Where two aluminium running rails meet end to end, a passing wheel must not push one end below the other. This part bridges the joint on one flank.

- Datum: the joint line, and the running surface above it.
- Both rails have T-slots 66 and 92 mm below the running surface. In each slot one steel slot nut, 60 mm long, lies across the joint, with an M8 thread 20 mm to each side of it.
- Load: a wheel of up to 6 kN rolls across, so up to 3 kN passes from one rail to the other.
- Vehicle hooks pass along the flank from 42 mm below the running surface upward.
- One of the two rails may be curved, with a radius of 1,400 mm or more.
- The joint must open again with hand tools when a rail is replaced.
- Quantity: 400 a year.

A flat plate is enough, since both flanks lie in one plane at the joint. I laser-cut it from 6 mm S235, 64 mm long and 56 high, with four 9 mm holes on the slot nuts' pattern, and zinc-plate it. Four M8 screws hold it, so the joint can be undone.

Its upper edge lies 51 mm below the running surface, 9 mm clear of the hooks. The short length matters on a curved rail: over 32 mm each way, a radius of 1,400 mm departs from the plate by only 32² / 2800 = 0.4 mm.

The 3 kN acts about 20 mm from the joint and bends the plate on edge with 60 N m. The holes leave a section modulus of about 2,460 mm³ there, so that is 24 MPa. The holes leave 0.5 mm around each screw, so the rails are levelled first and then clamped. From then on friction keeps them level. Each screw's share is 1.5 kN upright and 60 N m / 26 mm = 2.3 kN along the rail, together 2.8 kN. At 25 N m an M8 screw of class 8.8 clamps with about 16 kN. At a friction of 0.15 that holds 2.4 kN under the plate, and as much again under the slot nut, which bridges the joint too, so 4.8 kN. Separate nuts on each side would not do.

This grip is why the plate gets zinc and no powder coat. Screws as short as these stretch by only about 0.04 mm, so a powder coat that settles by 0.02 mm would take half the grip and leave 2.4 kN, which is too little. With thin, hard zinc the faces and threads settle by about 0.01 mm in all. That takes a quarter of the grip and leaves 3.6 kN, enough for the 2.8 kN.

The model, in FreeCAD:

```python
"""Fishplate. The joint lies at y = 0 and the running surface at z = 200; x = 0 is the rail's middle, 30 from the flank."""

import FreeCAD as App
import Part
from FreeCAD import Vector

RAIL_W = 60
RAIL_SLOTS = (108, 134)  # heights of the T-slots in both flanks
TIE_BRACKET_T = 6
TIE_BOLT = 20
BRACKET_SCREWS = [(y, z) for y in (-TIE_BOLT, TIE_BOLT) for z in RAIL_SLOTS]

RAIL_HALF = RAIL_W / 2

# zinc-plated: a powder coat would settle and slacken the screws
plate = Part.makeBox(TIE_BRACKET_T, 64, RAIL_SLOTS[1] - RAIL_SLOTS[0] + 30, Vector(RAIL_HALF, -32, RAIL_SLOTS[0] - 15))
plate = plate.makeFillet(4, [e for e in plate.Edges if e.BoundBox.XLength > TIE_BRACKET_T / 2])
holes = [Part.makeCylinder(9 / 2, TIE_BRACKET_T + 2, Vector(RAIL_HALF - 1, y, z), Vector(1, 0, 0)) for y, z in BRACKET_SCREWS]
plate = plate.cut(holes)

result = plate
Part.show(result)
```
